Design the pinion between a small servo and the gear that tilts a drone's cameras.

- The driven gear is aluminium, module 0.5, cut as part of a 70-tooth wheel, 3.5 mm wide. The servo's mounting can be placed to suit the pinion.
- The cameras turn 98.5 degrees; the servo has 180 degrees of travel and 0.15 N m.
- The servo's output is a hard 4 mm spline, 2.45 mm long, with an M2 thread in its end.
- The fuselage tube lies 12 mm above the servo's axis at the pinion.
- In use the teeth carry 9.7 N.
- Nobody will grease it, and play should be small.
- 100 a year.

The servo's travel sets the least number of teeth. With 38, the cameras' range would take 98.5 x 70 / 38 = 181 degrees, which is too much. With 39 it would leave only 3 to spare; with 40 it takes 172 and leaves 8. The tip radius is then 10.5 mm, which passes under the tube.

Acetal runs dry against aluminium and is soft enough for the servo's spline to cut its own grooves. So the bore is a plain 3.9 mm hole, pressed on the 4 mm spline; a screw and washer can hold it there. The blank is turned and the teeth are hobbed 0.04 mm thin, enough to run freely with little play.

A width of 2.5 mm keeps the pinion inside the driven gear's 3.5 mm and lets the washer clamp it over the 2.45 mm spline. The teeth see 9.7 / (2.5 x 0.5 x 0.39) = 20 MPa in use and about 31 MPa with the servo stalled, which acetal stands.

CAD program (FreeCAD, mm):

```python
"""Servo gear."""

import math

import FreeCAD as App
import Part
from FreeCAD import Vector


def sin(degrees):
    return math.sin(math.radians(degrees))


def cos(degrees):
    return math.cos(math.radians(degrees))


def round_about(radius, angles):
    return [Vector(radius * cos(a), radius * sin(a), 0) for a in angles]


MODULE = 0.5
SERVO_TEETH = 40
BACKLASH = 0.04
SPLINE_D = 4
SERVO_GEAR_W = 2.5


def gear_outline(teeth):
    """Involute teeth, 20 degrees; the first stands on +x."""
    pitch = MODULE * teeth / 2
    base, root, tip = pitch * cos(20), pitch - 1.25 * MODULE, pitch + MODULE

    def involute(r):
        angle = math.acos(min(base / r, 1))
        return math.degrees(math.tan(angle) - angle)

    def flank(middle, way):
        half = math.degrees((math.pi * MODULE / 2 - BACKLASH) / (2 * pitch)) + involute(pitch)
        return [round_about(r, [middle + way * (half - involute(r))])[0] for r in (root, pitch, tip)]

    edges = []
    for k in range(teeth):
        rise, fall, following = flank(360 * k / teeth, -1), flank(360 * k / teeth, 1), flank(360 * (k + 1) / teeth, -1)
        edges.append(Part.Arc(*rise).toShape())
        edges.append(Part.LineSegment(rise[-1], fall[-1]).toShape())
        edges.append(Part.Arc(*fall[::-1]).toShape())
        edges.append(Part.LineSegment(fall[0], following[0]).toShape())
    return Part.Face(Part.Wire(edges))


part = gear_outline(SERVO_TEETH).extrude(Vector(0, 0, SERVO_GEAR_W))
part = part.cut(Part.makeCylinder(SPLINE_D / 2 - 0.05, SERVO_GEAR_W + 2, Vector(0, 0, -1)))

result = part
Part.show(result)
```
